On the right of a drone's tilting camera, a cap must close the bearing from the front and hold the tilt motor. Datum: tilt axis, with x outward from the craft's middle, y rearward, z up.

- Hanger: a plate with its front at y 7, x 18.5 to 28.3, z ±9, with its outer corners cut off by 3.2 along x and 3 along z. It carries the bearing's rear half, 11.4 high, from x 18.55 to 21, up to the axis plane.
- Journal: 9 across, ends at x 21. A stop of radius 6 on it sweeps the space ahead of the axis from x 20 to 21.
- The camera head turns inside x 18.3.
- Motor: 6 across, on the axis, ends at x 27. Its leads leave the case downward at x 26.2 and go back through a notch in the hanger. The hanger cradles its rear half from x 22.4 to 24.8 and keys it against turning.
- Fixing point: a boss 3 across at x 23.9, z 6, ending in the axis plane, for a 1.4 screw from the front.

Stay inside x 30. A hand twisting the camera puts up to 10 mN m into the motor. We build 200,000 a year.

The cap is a hollow ABS shell with walls of about 1 mm, moulded with its open side toward the hanger, so one pull along y frees it all.

Its front is rounded to a radius of 9 about the tilt axis and runs back to meet the hanger's edge. The outer side is bevelled and ends at x 28.3. The inner face at x 18.5 clears the turning head by 0.2.

A half-round of 9.2 in the inner wall closes the journal from the front. Behind it the slot widens to 11.6, to pass over the hanger's half of the bearing. The stop sweeps inside the hollow.

Two ribs opposite the hanger's cradle, at x 22.4 to 23 and x 24.2 to 24.8, have a half bore of 5.95 and end 0.1 short of the axis plane. The screw therefore squeezes the 6 mm case. The hanger's key takes the 10 mN m and the ribs keep the case seated on it. One solid rib across the cradle's width would be 2.4 thick on a 1 mm wall, four times the usual 0.6, and the front would sink over it. Each of the two is 0.6 thick at its root and thins to about 0.4 at its tip by its draft. The gap between them is open to the rear, so it frees in the same pull.

The screw's floor, 1 mm thick, rests on the hanger's boss. Its well flares toward the front, which leaves a blunt rim.

The part in build123d (millimetres):

```python
"""Right cheek: the cap. Drawn in the craft's frame, where the tilt axis lies at y -64.5, z 19.3."""

import math
from build123d import *

SHELL = 1.0
RIB = 0.6  # thin enough at its root that the front doesn't sink over it
DRAFT = 1.0
SMALL, LARGE = 1.4, 1.7  # thread-forming screws
CLEAR = {SMALL: 1.6, LARGE: 1.9}
HEAD_ROOM = {SMALL: 2.9, LARGE: 3.4}
TILT_Y = -64.5
TILT_Z = 19.3
PRESS = 0.05
JOURNAL_D = 9
CHEEK_R, CHEEK_X, CHEEK_BACK, CHEEK_BEVEL = 9, (18.5, 28.3), -57.5, 3.2
CHEEK_SCREW = (23.9, 25.3)
TILT_MOTOR_D, TILT_MOTOR_X, TILT_MOTOR_L, TILT_CRADLE = 6, 6, 21, (22.4, 24.8)
TILT_KEY = (23, 2.4)


def spot(u, v, w, along="z"):
    """A point of a sketch that lies across that axis at w: (x, y) across z, (x, z) across y, (y, z) across x."""
    return Vector(*{"z": (u, v, w), "y": (u, w, v), "x": (w, u, v)}[along])


def lean(height, draft=DRAFT):
    return abs(height) * math.tan(math.radians(draft))


def rect(u0, u1, v0, v1, r=0):
    return [(u0, v0, r), (u1, v0, r), (u1, v1, r), (u0, v1, r)]


def inset(corners, by, blend=False):
    """Corners (u, v, radius) moved inward: by one amount, or by one for each edge that starts at a corner."""
    by = by if isinstance(by, (list, tuple)) else [by] * len(corners)
    points = [Vector(c[0], c[1]) for c in corners]
    ways = [(b - a).normalized() for a, b in zip(points, points[1:] + points[:1])]
    hand = math.copysign(1, sum(a.cross(b).Z for a, b in zip(points, points[1:] + points[:1])))
    out = []
    for k, (c, p) in enumerate(zip(corners, points)):
        a, b = ways[k - 1], ways[k]
        turn, side = a.cross(b).Z * hand, Vector(-a.Y, a.X) * hand
        slide = (by[k - 1] * a.dot(b) - by[k]) / turn if abs(turn) > 0.3 else -by[k] * turn / (1 + a.dot(b))
        q = p + side * (by[k - 1] if abs(turn) > 0.3 else (by[k - 1] + by[k]) / 2) + a * slide
        r = c[2] if len(c) > 2 else 0
        loss = turn / (1 + a.dot(b)) if blend else math.copysign(1, turn)
        out.append((q.X, q.Y, r and max(r - loss * min(by[k - 1], by[k]), 0.2)))
    return out


def outline(corners, w, along="z", blend=False):
    """A closed wire through corners (u, v, radius). With blend, the third number is how far a smooth blend reaches along each edge."""
    points, ends = [spot(c[0], c[1], w, along) for c in corners], []
    for k, (c, p) in enumerate(zip(corners, points)):
        a, b, r = points[k - 1] - p, points[(k + 1) % len(points)] - p, c[2] if len(c) > 2 else 0
        half = math.radians(a.get_angle(b)) / 2
        back, on = (min(r, 0.45 * a.length), min(r, 0.45 * b.length)) if blend else (r / math.tan(half),) * 2
        start, end = p + a.normalized() * back, p + b.normalized() * on
        if not r:
            ends.append((p, p, None))
        elif blend:
            ends.append((start, end, Edge.make_bezier(start, p, end)))
        else:
            ends.append((start, end, Edge.make_three_point_arc(start, p + (a.normalized() + b.normalized()).normalized() * (r / math.sin(half) - r), end)))
    edges = []
    for (_, end, arc), (start, _, _) in zip(ends, ends[1:] + ends[:1]):
        edges += [arc] * bool(arc) + ([Edge.make_line(end, start)] if (start - end).length > 1e-5 else [])
    return Wire(edges)


def stack(levels, along="z"):
    """A solid ruled through (w, corners)."""
    return Solid.make_loft([outline(corners, w, along) for w, corners in levels], ruled=True)


def prism(corners, w0, w1, draft=0, along="z"):
    """The outline stands at w0 and leans in by the draft on its way to w1."""
    if not draft:
        return Solid.extrude(Face(outline(corners, w0, along)), spot(0, 0, w1 - w0, along))
    return stack([(w0, corners), (w1, inset(corners, lean(w1 - w0, draft)))], along)


def slab(x0, x1, y0, y1, z0, z1):
    return Solid.make_box(abs(x1 - x0), abs(y1 - y0), abs(z1 - z0), Plane((min(x0, x1), min(y0, y1), min(z0, z1))))


def turned(profile, at=(0, 0), along="z", w=0):
    """A profile of (radius, height, corner radius) revolved about that axis."""
    solid = Solid.revolve(Face(outline(profile, 0, "y")), 360, Axis.Z)
    return solid.moved(Plane(spot(*at, w, along), z_dir=spot(0, 0, 1, along)).location)


def post(at, d, root, tip, draft=0.5, along="z"):
    """A boss or a hole, d across at its tip and wider by the draft toward its root."""
    return turned([(0, root), (d / 2 + lean(tip - root, draft), root), (d / 2, tip), (0, tip)], at, along)


def one(shape):
    return max(shape.solids(), key=lambda s: s.volume)


def cheek_form(wall=0):
    x0, x1 = CHEEK_X
    back, r = CHEEK_BACK + wall, CHEEK_R - wall

    def side(r):
        flare = lean(back - TILT_Y + r)
        return Wire([Edge.make_three_point_arc((0, TILT_Y, TILT_Z + r), (0, TILT_Y - r, TILT_Z), (0, TILT_Y, TILT_Z - r)), Edge.make_line((0, TILT_Y, TILT_Z - r), (0, back, TILT_Z - r - flare / 2)),
                     Edge.make_line((0, back, TILT_Z - r - flare / 2), (0, back, TILT_Z + r + flare / 2)), Edge.make_line((0, back, TILT_Z + r + flare / 2), (0, TILT_Y, TILT_Z + r))])

    knee = x1 - CHEEK_BEVEL - wall * 0.4
    body = Solid.make_loft([side(radius).moved(Location((x, 0, 0))) for x, radius in ((x0 - 1, r), (knee, r), (knee + 5, r - 4.6))], ruled=True)
    return one(body & prism(rect(x0 + wall * 1.15, x1 - wall * 1.1, -10, 50), CHEEK_BACK + 2, -80, 0.6, "y"))


def counterbore(at, screw, outside, seat, through, along="z"):
    r = HEAD_ROOM[screw] / 2
    return turned([(0, outside), (r + lean(seat - outside, 0.5), outside), (r, seat), (CLEAR[screw] / 2, seat), (CLEAR[screw] / 2, through), (0, through)], at, along)


def tilt_motor_form(by=0):
    """The tilt motor's case, in its place; the flat on its end cap faces the hanger."""
    r, end = TILT_MOTOR_D / 2 + by, TILT_MOTOR_X + TILT_MOTOR_L
    case = turned([(0, TILT_MOTOR_X), (r, TILT_MOTOR_X, 0.3), (r, end, 0.3), (0, end)], (TILT_Y, TILT_Z), "x")
    return one(case - slab(TILT_KEY[0] + 4 * abs(by), 40, TILT_Y + TILT_KEY[1] + by, 0, 0, 40))


def cheek_slot(grow=0):
    half = JOURNAL_D / 2 + 1.3 + grow
    return [prism(rect(CHEEK_X[0] - 3, CHEEK_X[0] + 1.6, TILT_Z - half, TILT_Z + half), TILT_Y - grow, CHEEK_BACK + 1, -0.5, "y"),
            post((TILT_Y, TILT_Z), JOURNAL_D + 0.2 + 2 * grow, CHEEK_X[0] - 3, CHEEK_X[0] + 1.6, 0, "x")]


motor = True

inner = [post(CHEEK_SCREW, HEAD_ROOM[SMALL] + 2, -76, TILT_Y, 0.5, "y")]
if motor:  # its two ribs clamp the tilt motor in the hanger's cradle
    ribs = [prism(rect(x, x + RIB, TILT_Z - 5.1, TILT_Z + 5.1), -75, TILT_Y - 0.1, 0.5, "y") for x in (TILT_CRADLE[0], TILT_CRADLE[1] - RIB)]
    inner = (inner[0] + ribs - tilt_motor_form(-PRESS / 2)).solids()
with BuildPart() as part:
    add(cheek_form())
    add(cheek_form(SHELL) - inner, mode=Mode.SUBTRACT)
    (x, z), r = CHEEK_SCREW, HEAD_ROOM[SMALL] / 2 - 0.05
    scoop = [(TILT_Y - 2.2, rect(x - r, x + r, z - r, z + r, r - 0.05)), (TILT_Y - 11, rect(x - r - 0.3, x + r + 1.6, z - r - 0.3, z + r + 4, r + 0.9))]
    add(stack(scoop, "y"), mode=Mode.SUBTRACT)  # the screw's scoop flares, so that its rim is blunt
    add(cheek_slot() + [counterbore(CHEEK_SCREW, SMALL, -76, TILT_Y - SHELL, TILT_Y + 0.5, "y")], mode=Mode.SUBTRACT)

result = part.part
```
